The switchgear of a bench furnace is mounted on one plate outside the control base, and the loaded plate is then lowered in from above.

Datum: the centre of its four mounts; x to the right, y rearward.

- Mounts: M4 standoffs at x ±155, y ±96, holding the plate 6.5 mm above the floor.
- Top-hat rail, 170 mm long, 1 mm thick at its screws: M4 x 8 at x -3 and 155, y -30.
- Heat sink, foot 74 x 76 mm: M4 at x -143 and -81, y 64.
- Raised circuit board, 110 x 80 mm: M3 screws at x -122, -72 and -22, y -93 and -23.
- Units must be replaceable with the plate in place. Together they weigh about 1 kg.
- A brace 120 mm wide, centred on x 0, fills the space behind y 48.5.
- On the way down the plate passes between rails 339 mm apart and in front of a bar at y 108.5.
- Dry interior; 150 plates a year.

Everything is screwed on from above, so a flat plate is enough. It is laser-cut from 1.5 mm galvanised sheet, whose zinc suffices in a dry base and saves a coating step.

**Outline.** At 330 x 214 mm it passes between the rails with 4.5 mm on each side and stays 2.5 mm in front of the bar. A rear notch 132 mm wide clears the brace by 6 mm on each side and 6.5 mm in front.

**Threads.** The sheet would hold about two turns of M4. Rail and heat sink therefore get clinch nuts in 5.4 mm holes, and the board gets clinched standoffs in 4.2 mm holes. All stay captive when a unit is changed from above.

**Height.** The rail's screws reach 8 - 1 - 1.5 = 5.5 mm below the plate, which leaves 1 mm to the floor. Taken as a point load of 10 N on the 150 mm in front of the notch, the units bend the plate by 10 x 310³ / (48 x 210,000 x 42) = 0.7 mm at most, so the screws stay clear.

CAD program (OpenSCAD, mm):

```openscad
// Chassis plate. Carries the switchgear
// The brief's datum, the centre of the four mounts, lies at x = 0, y = -10 here; z = 0 is the plate's underside.

$fn = 96;

SHEET = 1.5;  // galvanised steel
CLEAR = 4.5;  // M4
CLINCH = 5.4;  // M4, hole
STANDOFF = 4.2;  // M3
BASE_REAR = 130;
BRACE_W = 120;
BRACE_DEEP = 90;
CHASSIS_W = 330;
CHASSIS_Y = [-118, 96];
CHASSIS_R = 4;
CHASSIS_BAY = [BRACE_W + 12, BRACE_DEEP + 8];
CHASSIS_POSTS = [for (x = [-155, 155], y = [-106, 86]) [x, y]];
RAIL_X = 76;
RAIL_Y = -40;
RAIL_SCREWS = [for (s = [-1, 1]) [RAIL_X + s * 79, RAIL_Y]];
BOARD_AT = [-72, -68];
BOARD_HOLES = [for (i = [-1, 0, 1], j = [-1, 1]) [i * 50, j * 35]];
BOARD_POSTS = [for (p = BOARD_HOLES) BOARD_AT + p];
SINK_AT = [-112, 54];
SINK_HOLES = [for (s = [-1, 1]) [s * 31, 0]];
SINK_SCREWS = [for (p = SINK_HOLES) SINK_AT + p];

eps = 0.01;

// Rounds every corner, outer and inner, to radius r.
module rounded(r) {
    offset(r = -r) offset(r = 2 * r) offset(delta = -r) children();
}

module outline() {
    x = CHASSIS_W / 2;
    y0 = CHASSIS_Y[0];
    y1 = CHASSIS_Y[1];
    bay = CHASSIS_BAY[0] / 2;
    front = BASE_REAR - CHASSIS_BAY[1];
    rounded(CHASSIS_R)
        polygon([
            [-x, y0], [x, y0], [x, y1], [bay, y1],
            [bay, front], [-bay, front], [-bay, y1], [-x, y1]
        ]);
}

module holes(places, d) {
    for (p = places)
        translate([p[0], p[1], -eps])
            cylinder(d = d, h = SHEET + 2 * eps);
}

difference() {
    linear_extrude(SHEET) outline();
    holes(CHASSIS_POSTS, CLEAR);
    holes(concat(RAIL_SCREWS, SINK_SCREWS), CLINCH);
    holes(BOARD_POSTS, STANDOFF);
}
```
